- Carries a handle's guide out to the side of a forearm rail, on the left or the right as the patient needs.
- Datum: the rail's mid-plane, distances sideways.
- The rail, 12 mm high, has a slot in each side, 12.06 mm wide, with its floor at 3 mm. A 5.5 mm hole joins the two floors. An M5 thumb screw comes through from the other side and reaches to 13 mm.
- The guide's bracket lies flat on the face toward the shoulder. It has two 4.5 mm holes at 52 and 62 mm, and its tube, 18 mm across, is centred at 82 mm.
- Load: 100 N at the hand, which is 82 mm from the datum and up to 162 mm back along the rail.
- Changed over by hand, and wiped with disinfectant.
- Yearly need: 300.

The slot takes a 12 mm square with 0.06 mm of play, so plain 304 square bar fits without machining its sides. I saw it to 65 mm, drill, tap and polish it.

It starts on the slot's floor at 3 mm and ends at 68, which leaves 5 mm to the guide's tube. The slot's walls stop it from turning when the hand pulls far back along the rail.

The inner end has an M5 thread 12 mm deep, of which the thumb screw uses 10, and the clamping lever that I ask for below 10.5. Two M4 threads go right through at 52 and 62 mm, for the bracket's screws.

The limit is the hand-tightened seat. A sideways pull of 100 N, 162 mm back, gives 16.2 N m at the floor, and about 2.8 kN in the screw over a lever of 6 mm. Fingers give perhaps 700 N, so the bar tips on its edge from about 25 N, and the seat begins to gape at a third of that. The screw should hold, but the handle then rocks in its slot. So with the thumb screw the joint holds steady to only a quarter of the 100 N, and repeated rocking can work the screw loose.

I therefore ask the thumb screw's designer to put in its place an M5x20 clamping lever with a plated steel stud and a 45 mm arm, on a loose collar 9 mm across and 3.5 mm thick that stands on the slot's floor. A push of 90 N at the arm's end gives 4 N m, and at 0.2 x 5 mm that is 4 kN in the screw, 1.4 times the 2.8 kN at which the bar tips; the spare is for threads that run stiffer. One edge of the seat still begins to lift at about 50 N, so the handle gives a little before full load, but the bar does not tip. The stud reaches to 13.5 mm, within the bar's thread, so the bar takes either screw, but only the lever carries the 100 N. Once it is tight, its arm is lifted free and turned back along the rail, so that it doesn't stand out past the rail's end.

CAD program (build123d, mm):

```python
"""Cross bar."""

import math
from build123d import *

RAIL = 12
CROSS_SEAT = 3
CROSS_END = 68
HOLDER_SCREWS = (52, 62)
PITCH = {2.3: 0.4, 3: 0.5, 4: 0.7, 5: 0.8, 6: 1, 8: 1.25, 10: 1.5, 12: 1.5}
CORE = {2.3: 1.9, 3: 2.5, 4: 3.3, 5: 4.2, 6: 5, 8: 6.8, 10: 8.5}
CARBIDE_POINT = 140
JIG_POINT = 118
UP = (Align.CENTER, Align.CENTER, Align.MIN)
X = Vector(1, 0, 0)
Z = Vector(0, 0, 1)


def on(place, way):
    return Plane(origin=place, z_dir=way).location


def block(x, y, z, mode=Mode.ADD):
    with Locations((sum(x) / 2, sum(y) / 2, sum(z) / 2)):
        Box(abs(x[1] - x[0]), abs(y[1] - y[0]), abs(z[1] - z[0]), mode=mode)


def pins(places, way, d, length, end_d=None, mode=Mode.ADD):
    with Locations(*[on(p, way) for p in places]):
        if end_d is None:
            Cylinder(d / 2, length, align=UP, mode=mode)
        else:
            Cone(d / 2, end_d / 2, length, align=UP, mode=mode)


def holes(places, way, d, depth, lead_in=0.0):
    pins(places, way, d, depth, mode=Mode.SUBTRACT)
    if lead_in:
        pins(places, way, d + 2 * lead_in, lead_in + 0.2, d - 0.4, mode=Mode.SUBTRACT)


def drilled(places, way, d, depth, point=CARBIDE_POINT):
    """Blind holes that end in the drill's point."""
    holes(places, way, d, depth)
    pins([Vector(p) + way * depth for p in places], way, d, d / 2 / math.tan(math.radians(point / 2)), 0, mode=Mode.SUBTRACT)


def tapped(places, way, d, depth, point=CARBIDE_POINT):
    """Blind threads, drilled two pitches deeper."""
    drilled(places, way, CORE[d], depth + 2 * PITCH[d], point)
    holes(places, way, d, depth)


half = RAIL / 2
with BuildPart() as bar:
    block((-half, half), (-half, half), (CROSS_SEAT, CROSS_END))
    tapped([Z * CROSS_SEAT], Z, 5, 12, JIG_POINT)
    holes([(-half, 0, z) for z in HOLDER_SCREWS], X, 4, RAIL)

result = bar.part
```
